In front of an ironworker's flat shear a steel table supports the bar being cut. Two of these parts carry it from the frame's front plate. In mm, measured out from that plate's face and down from the table's top.
- Above them the table reaches from 1 to 205 out.
- It sits on round spacers, 32 across, whose lower ends are 40 down. They stand 20 and 180 out on each bracket, and an M10 screw passes through each and enters 15 into the bracket.
- The brackets stand 567 apart, with the shear's blades, 490 long, midway between them. The stock may lie anywhere along the blades.
- A 6 m bar of 300 x 20, 283 kg, may rest wholly on the table's outer edge. Bars are also dropped on it.
- Nothing may stand out in front of the table, where the operator works.
- 600 a year, two per machine.

The bar weighs 2.78 kN. When it lies at one end of the blades, its middle is 188 mm from the nearer bracket, which takes (567 - 188) / 567 of that, 1.86 kN, 205 mm out. A plain cantilever will do: S235 flat bar, 60 mm high and 35 mm wide, sawn 202 mm long and welded to the plate by its end.

The static stress is low, 1.86 kN x 205 / (35 x 60² / 6) = 18 N/mm². I keep the section because a dropped bar hits much harder than it weighs, and because the table should not dip under the stock: the end sinks about 0.04 mm.

The 35 mm width is enough for the 32 mm spacers, but the inner one stands only 4 mm off the plate, and a fillet across the bracket's top, about 8 mm on a bar this thick, would lift its edge by 4 mm. So the end's top edge has an 8 mm bevel at 45°, whose weld is ground level with the top, for the spacer stands partly on it; the sides and the underside take fillets. Two M10 holes, 26 mm deep, take the 15 mm of screw with room for the tap's run-out, and stay closed below.

The bracket ends 3 mm behind the table's front edge, so nobody catches a leg on it.

CAD program (build123d, mm):

```python
"""Table bracket.

z = 0 is the bracket's top, 40 below the table's top. The plate's face is at y = -85, and the bracket runs out toward -y.
"""

from build123d import *

DOWN = (0, 0, -1)
CUT = Mode.SUBTRACT
GAP_Y = 35
PLATE_T = 50
FACE_Y = GAP_Y + PLATE_T
SHEAR_TABLE_Y = -290
BRACKET_X, BRACKET_W, BRACKET_Z = (-61, 506), 35, (712, 772)
BRACKET_BEVEL = 8  # its weld is ground level with the top, under the inner spacer
SHEAR_TABLE_SCREWS = [(x, y) for x in BRACKET_X for y in (-265, -105)]


def facing(at, z, x=None):
    """A place whose z axis points along z."""
    return Location(Plane(origin=at, z_dir=z, x_dir=x))


def block(x0, x1, y0, y1, z0, z1, mode=Mode.ADD):
    with Locations(((x0 + x1) / 2, (y0 + y1) / 2, (z0 + z1) / 2)):
        Box(abs(x1 - x0), abs(y1 - y0), abs(z1 - z0), mode=mode)


def boss(points, along, diameter, length, mode=Mode.ADD):
    with Locations(*[facing(p, along) for p in points]):
        Cylinder(diameter / 2, length, align=(Align.CENTER, Align.CENTER, Align.MIN), mode=mode)


def drill(points, along, diameter, depth):
    boss(points, along, diameter, depth, CUT)


with BuildPart() as bracket:
    block(-BRACKET_W / 2, BRACKET_W / 2, SHEAR_TABLE_Y + 3, -FACE_Y, BRACKET_Z[0] - BRACKET_Z[1], 0)
    chamfer(bracket.edges().filter_by(Axis.X).group_by(Axis.Y)[-1].sort_by(Axis.Z)[-1], BRACKET_BEVEL)  # top edge at the plate
    drill([(0, y, 0) for x, y in SHEAR_TABLE_SCREWS[:2]], DOWN, 10, 26)

result = bracket.part
```
